Each digit of our robotic hand is curled by a 0.7 mm braided line that takes one full turn round a pulley at the knuckle. Design that pulley.

It runs freely on a fixed brass sleeve of 3 mm diameter. The line's centre must stay 5 mm from the axis, where its guides are. The line arrives 0.4 mm to one side of the pulley's mid-plane and leaves 0.4 mm to the other. The slot for the pulley is 2.6 mm wide, and a shell of 5.65 mm radius, which turns with the digit, wraps most of the way round.

The line pulls up to 42 N. With the digit bent 90°, the two strands load the sleeve with about 59 N. The pulley turns about a third of a turn at each grasp, without lubrication. Twenty-five a year.

Acetal slides dry on brass and turns cleanly, so I turn the pulley from rod and need no separate bearing.

The groove floor has a radius of 4.65 mm, which puts the centre of a 0.7 mm line at 5 mm. The groove is 1.5 mm wide, because the arriving and leaving strands lie side by side and take 1.4 mm.

The rims are 0.4 mm thick and reach 5.4 mm. That leaves 0.25 mm to the shell, so a slack line cannot climb out and jam. The total width is 2.3 mm, 0.15 mm clear on each side of the slot.

The 3.1 mm bore has 0.3 mm lead-ins that help the sleeve enter. They leave 1.7 mm of bearing length: 59/(3 x 1.7) = 12 MPa at stall, acceptable for slow part turns.

The part in build123d (millimetres):

```python
"""Knuckle pulley."""

from build123d import *

LEAD_IN = 0.3
JOURNAL_D = 3.1
TENDON_D = 0.7
KNUCKLE_ARM = 5
PULLEY_W = 2.3
PULLEY_GROOVE = 1.5
PULLEY_RIM = 0.4

rim, floor, bore, half, groove = KNUCKLE_ARM + PULLEY_RIM, KNUCKLE_ARM - TENDON_D / 2, JOURNAL_D / 2, PULLEY_W / 2, PULLEY_GROOVE / 2
with BuildPart() as part:
    with BuildSketch(Plane.XZ):
        Polygon((bore, 0), (floor, 0), (floor, groove), (rim, groove), (rim, half), (bore + LEAD_IN, half), (bore, half - LEAD_IN), align=None)
        mirror(about=Plane.XZ)
    revolve(axis=Axis.Z)

result = part.part
```
